This is the equipment floor of a ceiling robot, 100 a year; it also keeps spray from the vents off the units. From the robot's centre and the belly plate's underside, in mm: it lies on that plate, which is 4.76 thick and ends at x = ±91, and stays within ±261 by ±208 and 80 high, corners cut by 33. Three boxes, up to 147 x 131, pass upward at (168, ±107) and (-168, 107), each hung from a bridge on four M4 studs, 116 x 156 apart round x = ±140.

A camera head of up to 10 kg hangs on four M6 bolts, 118 square, round a 48 mm cable well. M5 posts stand at (±30, ±68) and (±215, ±188); M4 belly screws enter at (±66, ±186). Panel devices of 22 mm sit at (±62, 150), a camera lead at (0, -160) between the camera's two M4 screws, 56 apart along x. Twelve M4 standoffs hold the end housings, 54 above the belly. A 30 mm sensor drops out along the centreline at each end. A gas sensor and a speaker need open air at one end. Six more small units find their own places.

Floor and spray walls in one piece call for folded sheet: 5052-H32, 1.9 mm, laser-cut, bent and powder coated. The walls rise to 68 mm above the belly and give the floor its stiffness. They stand about 8 mm inside the end housings, so spray that enters a side or end vent meets a wall first. Two places stay open to spray: the gas sensor and the speaker stand behind six slots of one housing, and the three boxes hang over vent holes in the housings' floors. The tray does not shield these five, so they must be spray-proof themselves.

Three windows of 152 x 136 mm let the boxes through with at least 2.5 mm at the sides and 1 mm at the rounded corners, and drain the floor. A notch 36 mm wide at each end lets the sensor drop with its housing. The end walls part in the middle for it, and at one end the gap runs on to 84 mm on one side, where the gas sensor and the speaker stand.

The sheet is too thin for good threads. The head's bolts and the belly screws therefore go into clinch nuts, the units onto pressed studs, and the housings onto pressed standoffs. The head's load passes into floor and belly plate together.

The part in build123d (millimetres):

```python
"""Tray."""

import math
from functools import cache
from build123d import *

THIN = 1.52
MEDIUM = 1.9
THICK = 3.04
PLATE = 4.76
BEND_R = {THIN: 1.52, MEDIUM: 2.5, THICK: 3.5}
SEAM, RELIEF = 0.2, 0.8  # root gap of a welded corner; how far a bend stops short of the next one
CLEAR = {3: 3.4, 4: 4.5, 5: 5.5, 6: 6.6, 8: 9, 10: 11}
CLINCH_HOLE = {3: 4.2, 4: 5.4, 6: 8.7}
STANDOFF_HOLE = {3: 4.2, 4: 7.1}
HALF_L, HALF_W, CORNER = 275, 210, 46
SIDE_X = HALF_L - CORNER
RECESS = 12
FACE_X = HALF_L - RECESS
HOUSING_SCREW_Z, SIDE_SCREW_X, END_SCREW_Y = 54, 194, 117
STANDOFF_L = 10
TRAY_INSET = THIN + STANDOFF_L - MEDIUM
TRAY_Z, TRAY_TOP, TRAY_GATES = PLATE + MEDIUM, 68, {(1, 1): 24, (1, -1): 24, (-1, 1): 24, (-1, -1): 84}  # how far each end wall is open, to each side
SENSOR_LANE = (140, 36)  # start and width of the floor's notches, through which the obstacle sensors drop with their housings
FRAME_POSTS = [(i * 30, j * 68) for i in (1, -1) for j in (1, -1)]
COVER_POSTS = [(i * 215, j * 188) for i in (1, -1) for j in (1, -1)]
BELLY_SCREWS = [(i * 66, j * 186) for i in (1, -1) for j in (1, -1)]
HEAD_BOLTS = [(i * 59, j * 59) for i in (1, -1) for j in (1, -1)]
CABLE_WELL, PANEL_HOLE, PANEL_NUT_ROOM = 48, 22.3, 34  # 22 mm panel devices, IEC 60947-5-1
STOP_AT, DOME_AT = (-62, 150), (0, -160)
SWITCH_AT = (62, 150)
DOME_SCREWS = [(DOME_AT[0] + i * 28, DOME_AT[1]) for i in (1, -1)]
BAY_X = 168
BAY_Y = 107
BAY = (152, 136)
BAYS = [(1, -BAY_Y), (1, BAY_Y), (-1, -BAY_Y)]  # the end of the robot, and the bay's middle as that end has it
CRADLE_X = 140
CRADLE_FEET = [(i * 78, j * 58) for i in (1, -1) for j in (1, -1)]
FUSE = ((50, 22, 30), (70, -95), 90)
EAR = 7
UNITS = {"Servo driver": ((84, 70, 32), (0, 134), 90), "Router": ((80, 56, 26), (0, -118), 0),
         "Computer": ((88, 76, 30), (-160, -130), 0), "Head junction": ((60, 24, 18), (52, 0), 90),
         "Gas sensor": ((44, 28, 40), (-213, -36), 0), "Speaker": ((44, 28, 44), (-213, -68), 0)}
CUT = Mode.SUBTRACT
UP = (Align.CENTER, Align.CENTER, Align.MIN)


def top(z):
    return Plane.XY.offset(z)


def flipped(points):
    return [(x, -y) for x, y in points]


def ring(pcd, count, start=0):
    return [(pcd / 2 * math.cos(a), pcd / 2 * math.sin(a)) for k in range(count) for a in [math.radians(start + 360 * k / count)]]


def rod(plane, points, d, length, mode=Mode.ADD):
    """Round bosses that stand on a plane."""
    with Locations(plane), Locations(*points):
        Cylinder(d / 2, length, align=UP, mode=mode)


def holes(plane, points, d, depth):
    rod(plane.offset(-depth), points, d, depth, CUT)


def both(half):
    return (-half, half)


def edges_of(face):
    return list(zip(face, face[1:] + face[:1]))


def normal_of(face):
    return sum((a.cross(b) for a, b in edges_of(face)), Vector()).normalized()


def common_edge(face, other):
    """The numbers of the two edges by which two faces meet, if they do."""
    for i, (a, b) in enumerate(edges_of(face)):
        way = (b - a).normalized()
        for j, ends in enumerate(edges_of(other)):
            low, high = sorted((p - a).dot(way) for p in ends)
            if all((p - a).cross(way).length < 1e-6 for p in ends) and min(high, (b - a).length) - max(low, 0) > 1:
                return i, j


def sheet(faces, folds, t, outward, welded_to=()):
    """Folded sheet. faces: outlines on its outer skin, the first looking outward; folds: (face, flange) pairs.
    Faces that meet without a fold, here or in welded_to, are set back for a corner weld. Gives the roots of those welds."""
    faces, r = [[Vector(p) for p in f] for f in faces], BEND_R[t]
    if normal_of(faces[0]).dot(Vector(outward)) < 0:
        faces[0].reverse()
    for root, flange in folds:
        (a, b), (c, d) = (edges_of(faces[f])[k] for f, k in zip((root, flange), common_edge(faces[root], faces[flange])))
        if (b - a).dot(d - c) > 0:
            faces[flange].reverse()
    normals, flats, roots = [normal_of(f) for f in faces], [], []

    def convex(root, flange):
        a, b = edges_of(faces[root])[common_edge(faces[root], faces[flange])[0]]
        return normals[root].cross(normals[flange]).dot(b - a) > 0

    for k, (face, normal) in enumerate(zip(faces, normals)):
        setback, welded = [0] * len(face), []
        for n, other in enumerate(faces + [[Vector(p) for p in f] for f in welded_to]):
            if n != k and (edge := common_edge(face, other)):
                half = math.tan(math.acos(min(abs(normal.dot(normal_of(other))), 1)) / 2)
                folded = (k, n) in folds or (n, k) in folds
                setback[edge[0]] = (r + t * convex(k, n)) * half if folded else t * half + SEAM / 2
                welded += [] if folded else [edge[0]]
        inward = [normal.cross(b - a).normalized() for a, b in edges_of(face)]
        flat = []
        for i, corner in enumerate(face):
            c = inward[i - 1].dot(inward[i])
            flat.append(corner + (inward[i - 1] * (setback[i - 1] - c * setback[i]) + inward[i] * (setback[i] - c * setback[i - 1])) / (1 - c * c))
        flats.append(flat)
        roots += [Edge.make_line(*(p - normal * t for p in edges_of(flat)[i])) for i in welded]
        extrude(Face(Wire.make_polygon(flat)), t, dir=-normal)
    for root, flange in folds:
        i, j = common_edge(faces[root], faces[flange])
        (a, b), ends = edges_of(flats[root])[i], edges_of(flats[flange])[j]
        way, normal = (b - a).normalized(), normals[root]
        bent = [common_edge(faces[root], faces[f if r0 == root else r0])[0] for r0, f in folds if root in (r0, f)]
        first, last = (RELIEF * ((i + step) % len(flats[root]) in bent) for step in (-1, 1))
        low, high = sorted((p - a).dot(way) for p in ends)
        a, b = a + way * max(low, first), a + way * min(high, (b - a).length - last)
        axis = Axis(a - normal * (r + t), way) if convex(root, flange) else Axis(a + normal * r, -way)
        revolve(Face(Wire.make_polygon([a, b, b - normal * t, a - normal * t])), axis, normal.get_angle(normals[flange]))
    return roots


def wall(a, b, z0, z1):
    return [(*a, z0), (*b, z0), (*b, z1), (*a, z1)]


def mirrored(face, x=1, y=1):
    return [(p[0] * x, p[1] * y, p[2]) for p in face]


def ears(unit):
    """Where the two ears of a unit lie."""
    (length, _, _), (x, y), turn = unit
    return [(x + u, y + v) for u, v in ring(length + 2 * EAR, 2, turn)]


def housing_screw_planes(inset=0):
    """The six screws of a vent housing, on its skin or that far inside it."""
    spots = [((SIDE_SCREW_X, HALF_W), (0, 1)), ((SIDE_X + 13, HALF_W - 13), (1, 1)), ((FACE_X, END_SCREW_Y), (1, 0))]
    return [Plane((x, s * y, HOUSING_SCREW_Z), z_dir=(u, s * v, 0)).offset(-inset) for (x, y), (u, v) in spots for s in (1, -1)]


def belly_holes(z, depth):
    holes(top(z), [(0, 0)], CABLE_WELL, depth)
    holes(top(z), [STOP_AT, SWITCH_AT], PANEL_HOLE, depth)
    holes(top(z), [DOME_AT], 12, depth)
    holes(top(z), DOME_SCREWS, CLEAR[4], depth)


CRADLE_STUDS = [(end * (CRADLE_X + y), end * (middle + x)) for end, middle in BAYS for x, y in CRADLE_FEET]
UNIT_STUDS = [p for unit in UNITS.values() for p in ears(unit)] + [(end * x, end * y) for end in (1, -1) for x, y in ears(FUSE)]


@cache
def make_tray():
    """Its walls stand behind the vents and keep the spray out; at one end they part for the gas sensor and the speaker. It drains through its windows."""
    x, y, diagonal = FACE_X - TRAY_INSET, HALF_W - TRAY_INSET, SIDE_X + HALF_W - TRAY_INSET * math.sqrt(2)
    quarter = [(diagonal - y, y), (x, diagonal - x)]
    half = quarter + flipped(quarter)[::-1]
    floor = [(*p, PLATE) for p in half + [(-u, -v) for u, v in half]]
    side, corner = (wall(a, b, PLATE, TRAY_TOP) for a, b in (((y - diagonal, y), quarter[0]), quarter))
    ends = [mirrored(wall(quarter[1], (x, gate), PLATE, TRAY_TOP), i, j) for (i, j), gate in TRAY_GATES.items()]
    walls = [mirrored(corner, i, j) for i in (1, -1) for j in (1, -1)] + ends + [side, mirrored(side, y=-1)]
    with BuildPart() as tray:
        sheet([floor, *walls], [(0, k + 1) for k in range(len(walls))], MEDIUM, (0, 0, -1))
        belly_holes(TRAY_Z, MEDIUM)
        holes(top(TRAY_Z), [STOP_AT], PANEL_NUT_ROOM, MEDIUM)  # the stop button clamps the belly plate alone
        holes(top(TRAY_Z), FRAME_POSTS + COVER_POSTS, CLEAR[5], MEDIUM)
        holes(top(TRAY_Z), BELLY_SCREWS, CLINCH_HOLE[4], MEDIUM)
        holes(top(TRAY_Z), HEAD_BOLTS, CLINCH_HOLE[6], MEDIUM)
        holes(top(TRAY_Z), CRADLE_STUDS + UNIT_STUDS, 4, MEDIUM)
        with BuildSketch(top(PLATE)):
            with Locations(*((end * BAY_X, end * middle) for end, middle in BAYS)):
                RectangleRounded(*BAY, 6)
            with Locations(*((end, 0) for end in both(x))):
                RectangleRounded(2 * (x - SENSOR_LANE[0]), SENSOR_LANE[1], 8)
        extrude(amount=MEDIUM, mode=CUT)
        for turn in (0, 180):
            for plane in housing_screw_planes(TRAY_INSET):
                holes(Plane(Rot(0, 0, turn) * plane.location), [(0, 0)], STANDOFF_HOLE[4], MEDIUM)
    return tray.part


result = make_tray()
```
